Bevel gears at the foot of each robot leg run in grease and must be kept from water and grit. Measured from the axle and the shin's inner face, shin and outer cheek are together 35 mm thick and 56 mm wide, with a round end about the axle. The large gear is 55.3 mm across and reaches 17 mm inward, its screw head 22 mm. The pinion, up to 30 mm across, stands 19 mm inward on an axis up the shin; the front shins lean 32 degrees, and heights above the axle are taken along them. A motor plate lies 40 to 50 mm above the axle; it is 56 mm wide for the first 16 mm inward and tapers to 23 mm at 38 mm. The cheek has M3 threads in both edges, 14 and 35 mm above the axle and 27.5 mm outward. A flange 60 mm across lies on the cheek's outer face, round the axle. The floor is 101 mm below the axle. Forty covers a year; they must come off without disturbing the gears.

Forty a year of a thin, closed shape suit sintered PA12, painted.

The cover is a half-round shoe that slides on from below, so the gears stay set. It is 62 mm wide, 84 mm high and 75.5 mm deep. Its 2.5 mm wall leaves 28.5 mm of radius inside, 0.8 mm clear of the large gear, so little grease is needed and 70 mm stays free above the floor.

Inward it narrows to a nose 26 mm wide, following the motor plate's taper. The plate fills the open top: the cover runs up to 53 mm, 3 mm past it, with about 0.5 mm of play at the plate's sides. Left open, this gap lets in water and grit, and the 3 mm rim holds rain over it. Once the cover is screwed on, the room inside the rim is therefore filled level with peelable silicone, and a bead of it closes the joint along the shin and the cheek. Both are peeled off before the cover comes down, and renewed afterwards.

Along the cheek the wall is thickened inward to leave 0.15 mm, so the cover locates there. Four 3.4 mm holes take the M3 screws from the sides.

The outer rim ends 0.5 mm short of the cheek's outer face, and so of the flange. A flush rim would meet the flange with no gap, while sintering can add 0.3 mm and the screw holes give way by only 0.2 mm. The shorter rim still leaves 0.2 mm for the paint, and the silicone bead closes the gap.

The part in CadQuery (millimetres):

```python
"""Gear cover. The blue shoe round the bevel gears, packed with waterproof grease; x runs up the shin from the axle, z outward from the cover's inner face, which lies 41 mm inward of the shin's."""

import cadquery as cq

LEG_X, LEG_T, LEG_W = 150, 20, 56
LEG_OUT = LEG_X + LEG_T / 2
GUARD_T = 15
COVER_R, COVER_TOP, COVER_WALL = 31, 53, 2.5  # the top stands 3 above the motor plate; silicone fills it level
COVER_IN, COVER_KNUCKLE, COVER_NOSE_R = 99, 123, 13
RIM_GAP = 0.5  # from the outer rim to the flange on the cheek
COVER_SCREWS = (14, 35)
CLEARANCE = {3: 3.4, 4: 4.5, 5: 5.5, 6: 6.6, 8: 9}  # ISO 273, medium

deep, knuckle, wall, pad = LEG_OUT + GUARD_T - COVER_IN, COVER_KNUCKLE - COVER_IN, COVER_WALL, LEG_W / 2 + 0.15
half = [(0, 0), (COVER_NOSE_R, 0), (COVER_R, knuckle), (COVER_R, deep - RIM_GAP), (pad, deep - RIM_GAP), (pad, deep - GUARD_T), (COVER_R - wall, deep - GUARD_T - 2),
        (COVER_R - wall, knuckle + 0.8), (COVER_NOSE_R - 1.3, wall), (0, wall)]
outer_corners = cq.selectors.NearestToPointSelector((COVER_NOSE_R, 0, 0)) + cq.selectors.NearestToPointSelector((COVER_R, knuckle, 0))
section = cq.Sketch().polygon(half + half[:1]).vertices(outer_corners).fillet(3).reset()

shoe = cq.Workplane("YZ").placeSketch(section).revolve(180, (0, 0, 0), (0, 1, 0))
sides = cq.Workplane("YZ").placeSketch(section).extrude(COVER_TOP).mirror("XZ", union=True)
screws = (
    cq.Workplane("XZ", origin=(0, 0, deep - GUARD_T / 2))
    .pushPoints([(s, 0) for s in COVER_SCREWS])
    .circle(CLEARANCE[3] / 2)
    .extrude(COVER_R, both=True)
)
cover = sides.union(shoe).cut(screws)

result = cover
```
